A robot's wrist swings between the two cheeks of a fork. A reducer carries it on one side; this hollow journal carries it on the other, and a small drive shaft runs through the middle.

Datum: the seating face on the wrist, Z outward, all on the swing axis.

- Wrist: 24 mm bore behind the face, a 42 mm recess round it, four M3 threads 8.5 mm deep on a 31 mm circle.
- Fork: 6808 bearing (40 × 52 × 7) from Z = 8 to 15. Its outer ring slides in the cheek.
- Drive shaft: 698 bearings (8 × 19 × 6) with their outer faces at Z = −18 and Z = 17. Between them it is 10 mm thick, and a 10 × 16 × 4 seal keeps the wrist's grease in, next to the inner bearing.
- A pulley's rim starts at Z = 17.5.
- Worst load: 1.23 kN across the axis, when the wrist hits its stop.
- It goes in from outside, through the cheek. 300 a year.

Three bearings share one axis here, so their seats should be cut in one piece. It is turned from C45 steel, and the outer seat is ground to 40.01 mm for a light press in the inner ring.

The spigot, 23.96 mm across and 18 mm long, centres the journal in the wrist and carries the stop's load. Its thinnest section, round the 19.02 mm bearing seat, has 167 mm², so 1.23 kN gives about 7 MPa. In aluminium a wall of 2.5 mm would also do, but steel keeps the pressed seat's size.

Each end has a seat 6.05 mm deep for a 698 bearing. The seal sits in a 16 mm bore just behind the inner one, where the grease would come through.

A 43 mm shoulder stops the large bearing. It is smaller than that bearing's outer ring, so journal and bearing go in together through the cheek. Four M3×20 screws, with sunk heads, stay clear of the pulley and bite 6.5 mm.

CAD program (OpenSCAD, mm):

```openscad
// Wrist journal.

$fn = 96;

PLAY = 0.04;  // a pilot's clearance
LEAD = 0.5;   // a lead-in chamfer
GRIP = 0.01;
SLIP = 0.02;
CLEAR = 3.4;      // M3
COUNTERBORE = 6;  // M3
END_FLOAT = 0.2;
SEAL_STOP = 1;
MITRE_BACK = 22;
BEARING_6808 = [40, 52, 7];  // bore, outside, width
BEARING_698 = [8, 19, 6];
CROSS_SEAL = [10, 16, 4];
WRIST_BEARING_SEAT = 55;
WRIST_JOURNAL_SEAT = 40;
WRIST_JOURNAL_HEAD = 57;
WRIST_JOURNAL_PCD = 31;
CARTRIDGE = 24;
CROSS_SEAL_SEAT = MITRE_BACK + BEARING_698[2] + 1 + CROSS_SEAL[2];  // the seal runs on the shaft's shoulder, behind the inner bearing

bore = BEARING_6808[0];
width = BEARING_6808[2];
small = BEARING_698[1] + SLIP;
depth = BEARING_698[2] + END_FLOAT / 4;
tip = MITRE_BACK - WRIST_JOURNAL_SEAT;
shoulder = WRIST_BEARING_SEAT - WRIST_JOURNAL_SEAT;
end = WRIST_JOURNAL_HEAD - WRIST_JOURNAL_SEAT;
nose = (CARTRIDGE - PLAY) / 2;
body = (bore - PLAY) / 2;
seat = (bore + GRIP) / 2;
seal = CROSS_SEAL[1] / 2;
seal_floor = CROSS_SEAL_SEAT - WRIST_JOURNAL_SEAT;
counterbore_depth = 3.5;
eps = 0.1;

function xy(p) = [p[0], p[1]];
function toward(p, q, size) = xy(p) + (xy(q) - xy(p)) * size / norm(xy(q) - xy(p));

// A profile of [r, z] corners; a third number chamfers that corner.
function chamfered(profile) = let (n = len(profile)) [
    for (i = [0 : n - 1])
        let (p = profile[i], before = profile[(i + n - 1) % n], after = profile[(i + 1) % n])
        each len(p) == 3 ? [toward(p, before, p[2]), toward(p, after, p[2])] : [p]
];

module turned(profile) {
    rotate_extrude() polygon(chamfered(profile));
}

module bolt_circle(pcd, count) {
    for (k = [0 : count - 1])
        rotate((k + 0.5) * 360 / count) translate([pcd / 2, 0, 0]) children();
}

module screw_hole() {
    translate([0, 0, -0.5]) cylinder(d = CLEAR, h = end + 0.5 + eps);
    translate([0, 0, end - counterbore_depth]) cylinder(d = COUNTERBORE, h = counterbore_depth + eps);
}

difference() {
    turned([
        [seal - SEAL_STOP, seal_floor],
        [seal, seal_floor],
        [seal, tip + depth, 0.3],
        [small / 2, tip + depth],
        [small / 2, tip, 0.3],
        [nose, tip, LEAD],
        [nose, 0],
        [body, 0, LEAD],
        [body, shoulder - width - 0.5],
        [seat, shoulder - width],
        [seat, shoulder],
        [bore / 2 + 1.5, shoulder],
        [bore / 2 + 1.5, end, 0.3],
        [small / 2, end, 0.3],
        [small / 2, end - depth],
        [seal, end - depth],
        [seal, end - depth - 1],
        [seal - SEAL_STOP, end - depth - 1, 0.3]
    ]);
    bolt_circle(WRIST_JOURNAL_PCD, 4) screw_hole();
}
```
